Inside a faucet's hollow leg, this part leads water upward and holds the spout. Datum: port axis at the tiles; x right, y up, z outward, in mm.
- Water arrives at the centre of a 39.25 flange, face z 7.8, with an O-ring 36 x 2 in a 36.2 groove at z 5.65.
- Wall plate: face z 4 (3.2 within 45.6 diameter); 9 mm posts at x ±30, y 0, tops z 7.5, tapped M4.
- An elbow seats at y 21: opening 12.6 x 6.6 centred on x -13.5, z 10; M4 screws at x -28 and 1, z 11, entering 9.3.
- Leg: inner sides x ±37.6; inner front z 16.7; 14.2 from x 7; 12.2 from x 19.6. Sill at y -34.2, with slots at x ±32, 7.5 wide, z 8.4 to 12.2.
- The leg's M6 cone-point screw presses down at x 13, z 9.6 with 500 N. It must lift the sill against this part and draw the leg wallward against 410 N.
- 10 bar, 70 °C; 8,000 yearly.

The part needs a pressure-tight cup, two ears, two legs and a flat top in one piece, so it is hot forged in brass CW617N and milled from two sides only, the back and the top.

The cup's 39.4 mm bore leaves 1.6 mm for the O-ring's 2 mm cord, a 20 % squeeze. A channel 8 mm wide runs from the centre to below the elbow, where a 4.5 mm hole drilled from the top meets it. The channel's front wall is 2.4 mm thick and ends at z 16.2, inside the leg.

The ears are spot-faced to sit on the posts. The legs end in feet at y -34.2, where the sill bears. Tenons 1.5 mm long enter the sill's slots and keep the leg's heel on the wall. The conical seat for the set screw is centred at z 9, which is 0.6 mm nearer the wall than the screw, so the screw's thrust also pulls the leg inward.

The model, in CadQuery:

```python
"""Yoke."""

from math import radians, tan
import cadquery as cq

AXIS_Z = -35  # height of the port axis, from the spout's top rim
SIDES = (-1, 1)
CORE_DRAFT = 1.5
FORGE_DRAFT = 3
STOCK = 1  # on the machined faces of the forgings
LEAD_IN, LEAD_IN_L = 0.4, 0.7  # 30 degree chamfers that O-rings slide over
SPOUT_H = 74
SILL = 4.6
LOCK_X = 9.6
LOCK_Y = 13
LOCK_SEAT_D, LOCK_OFFSET = 6.6, 0.6
BRIDGE_W = 12
PILASTER_X = 14.2
TUBE_Y = -13.5
PORT_X, PORT_Z, PORT_D, PORT_L, PORT_W, PORT_ROOM = 10, -14, 4.5, 12.6, 6.6, 1.6  # where the elbow sits on the yoke
ELBOW_SCREW_X = 11
ELBOW_SCREW_Y = 14.5
PLATE_W = 72
PLATE_T = 4
STUD_Y = 30
STUD_H = 7.5
EAR_REACH = 36.5
EAR_W = 18
CUP_D, CUP_BORE, CUP_BACK, CUP_FLOOR = 44.6, 39.4, 3.4, 8
YOKE_BACK, YOKE_PARTING, YOKE_FACE, YOKE_FRONT, YOKE_TOP = 4.5, 10, 11.7, 16.2, PORT_Z - AXIS_Z
CHANNEL_W, CHANNEL_FLOOR = 8, 13.8
SPOT_D, YOKE_TAP = 10, 11
FOOT_Y, FOOT_W = 32, 6.5  # the feet stand next to the leg's side walls
TENON_X = 8.5
TENON_L = 1.5
TENON_LEAD = 0.5
FOOT_Z = round(SILL - SPOUT_H - AXIS_Z + TENON_X * tan(radians(CORE_DRAFT)), 1)
M4_CLEAR = 4.5
M4_CORE = 3.3
TAP_ROOM = 1.1


def rounded_rect(width, height, radius, *centres):
    return cq.Sketch().push(centres).rect(width, height).reset().vertices().fillet(radius)


def make_yoke_forging():
    parting, top = cq.Workplane(origin=(0, 0, YOKE_PARTING)), YOKE_TOP + STOCK + 0.4
    left, step, right, tip = TUBE_Y - ELBOW_SCREW_Y - 5.5, LOCK_Y - BRIDGE_W / 2 - 0.7, LOCK_Y + 6, FOOT_Z - TENON_L
    cup = cq.Sketch().circle(CUP_D / 2)
    ear_points = [
        (EAR_REACH, -EAR_W / 2),
        (EAR_REACH, EAR_W / 2),
        (EAR_REACH / 2, EAR_W - 1),
        (-EAR_REACH / 2, EAR_W - 1),
        (-EAR_REACH, EAR_W / 2),
        (-EAR_REACH, -EAR_W / 2),
        (-EAR_REACH / 2, 1 - EAR_W),
        (EAR_REACH / 2, 1 - EAR_W),
    ]
    ears = cq.Sketch().polygon(ear_points + ear_points[:1]).vertices().fillet(3)
    head = rounded_rect(step - left, 16, 2, ((left + step) / 2, top - 8))
    lock = rounded_rect(right, 16, 2, (right / 2, top - 8))
    channel_w = step + 7 - TUBE_Y
    channel = rounded_rect(channel_w, 26, 6, (TUBE_Y - 7 + channel_w / 2, -7.5 + 13))
    leg_l = -tip - SPOT_D / 2 - 1
    legs = rounded_rect(FOOT_W, leg_l, 1.5, *[(side * FOOT_Y, tip + leg_l / 2) for side in SIDES])

    yoke = cq.Workplane()
    for sketch, back, front in (
        (cup, CUP_BACK - STOCK, YOKE_FACE),
        (ears, YOKE_BACK + STOCK, YOKE_FACE),
        (head, YOKE_BACK, YOKE_FRONT),
        (lock, YOKE_BACK, PILASTER_X - 0.4),
        (legs, YOKE_BACK, YOKE_FACE),
    ):
        for end in (back, front):
            half = parting.placeSketch(sketch).extrude(end - YOKE_PARTING, taper=FORGE_DRAFT)
            yoke = yoke.union(half) if yoke.objects else half
    yoke = yoke.union(parting.placeSketch(channel).extrude(YOKE_FRONT - YOKE_PARTING, taper=FORGE_DRAFT))
    yoke = yoke.cut(
        cq.Workplane(origin=(0, 0, CUP_BACK - STOCK))
        .circle(CUP_BORE / 2 - STOCK)
        .extrude(CUP_FLOOR - CUP_BACK, taper=2 * FORGE_DRAFT)
    )
    # the feet that bear on the wall plate
    feet = rounded_rect(FOOT_W - 1, 8, 1.5, *[(side * FOOT_Y, FOOT_Z + 4.5) for side in SIDES])
    return yoke.union(
        cq.Workplane(origin=(0, 0, YOKE_BACK))
        .placeSketch(feet)
        .extrude(PLATE_T - YOKE_BACK - STOCK, taper=FORGE_DRAFT)
    )


top = cq.Workplane(cq.Plane(origin=(0, YOKE_TOP, PORT_X), xDir=(1, 0, 0), normal=(0, 1, 0)))

# the machined top and back
yoke = make_yoke_forging().intersect(
    cq.Workplane(origin=(0, YOKE_TOP - 100, CUP_BACK)).box(100, 100, 50, centered=(True, False, False))
)

# the cup's bore, with the lead-in for the O-ring
yoke = yoke.cut(
    cq.Workplane("XZ")
    .polyline([
        (0, CUP_BACK),
        (CUP_BORE / 2 + LEAD_IN, CUP_BACK),
        (CUP_BORE / 2, CUP_BACK + LEAD_IN_L),
        (CUP_BORE / 2, CUP_FLOOR),
        (0, CUP_FLOOR),
    ])
    .close()
    .revolve(360, (0, 0, 0), (0, 1, 0))
)
yoke = yoke.cut(
    cq.Workplane().center(TUBE_Y / 2, 0).slot2D(CHANNEL_W - TUBE_Y, CHANNEL_W).extrude(CHANNEL_FLOOR)
)

studs = cq.Workplane().pushPoints([(side * STUD_Y, 0) for side in SIDES])
yoke = yoke.cut(studs.circle(SPOT_D / 2).extrude(STUD_H))
yoke = yoke.cut(
    cq.Workplane().pushPoints([(side * STUD_Y, 0) for side in SIDES]).circle(M4_CLEAR / 2).extrude(2 * YOKE_FRONT)
)

# the seats on the wall plate and the tenons with their lead-in
tip = FOOT_Z - TENON_L
yoke = yoke.cut(
    cq.Workplane("YZ")
    .polyline([
        (FOOT_Z + 10, 0),
        (FOOT_Z + 10, PLATE_T),
        (FOOT_Z, PLATE_T),
        (FOOT_Z, TENON_X),
        (tip + TENON_LEAD, TENON_X),
        (tip - TENON_LEAD, TENON_X + 2 * TENON_LEAD),
        (tip - TENON_LEAD, 0),
    ])
    .close()
    .extrude(PLATE_W / 2, both=True)
)

# the elbow's port and screws
yoke = yoke.cut(top.center(TUBE_Y, 0).slot2D(PORT_L, PORT_W).extrude(-PORT_ROOM))
yoke = yoke.copyWorkplane(top).pushPoints([(TUBE_Y, PORT_X - ELBOW_SCREW_X)]).hole(PORT_D, YOKE_TOP)
screws = [(TUBE_Y + side * ELBOW_SCREW_Y, PORT_X - ELBOW_SCREW_X) for side in SIDES]
yoke = yoke.copyWorkplane(top).pushPoints(screws).hole(4, YOKE_TAP)
yoke = yoke.copyWorkplane(top).pushPoints(screws).hole(M4_CORE, YOKE_TAP + TAP_ROOM)

# the lock screw's seat
lock_seat = cq.Solid.makeCone(
    LOCK_SEAT_D / 2,
    0,
    LOCK_SEAT_D / 2,
    cq.Vector(LOCK_Y, YOKE_TOP, LOCK_X - LOCK_OFFSET),
    cq.Vector(0, -1, 0),
)
yoke = yoke.cut(cq.Workplane(obj=lock_seat))

result = yoke
```
